Inside a drone's lift motor two 6004 ball bearings (20 × 42 × 12 mm) sit on a 20 mm shaft with 13 mm between them, and this part keeps their inner rings apart while turning with them at up to 2,300 rpm. The shaft is pressed through both rings, for which up to 5 kN should be allowed, and none of that may pass through the balls. The inner rings' faces are 27 mm across, a fixed spacer with a 37.5 mm bore and the same 13 mm length stands round it between the outer rings, and 4,000 are needed a year.

The part is a plain ring whose length matters most. If it differed from the outer spacer, the bearings would be squeezed sideways or left loose. So both ends are faced square at 13 mm, in one chucking on the lathe, from thick 6061-T6 tube.

The bore is 20.2 mm. It slides over the shaft with about 0.1 mm all round, so the press fit stays in the bearings. The outside is 25 mm, which keeps it within the inner rings' 27 mm faces and off the seals. It also stands more than 6 mm clear of the fixed spacer.

That leaves 170 mm² of section. The 5 kN of the press gives 29 MPa, which aluminium bears easily, so steel would only add weight. The ring lies between sealed bearings and needs no coating.

CAD program (CadQuery, mm):

```python
"""Shaft spacer. Backs up the upper inner ring, so that no force goes through the balls when the shaft is pressed in."""

import cadquery as cq

BEARING = (20, 42, 12)
BEARING_Z = (52, 77)


def ring(bore, d, z0, z1):
    return cq.Workplane("XY").workplane(offset=z0).circle(d / 2).circle(bore / 2).extrude(z1 - z0)


INNER_SPACER = (BEARING[0] + 0.2, 25, BEARING_Z[0] + BEARING[2], BEARING_Z[1])

result = ring(*INNER_SPACER)
```
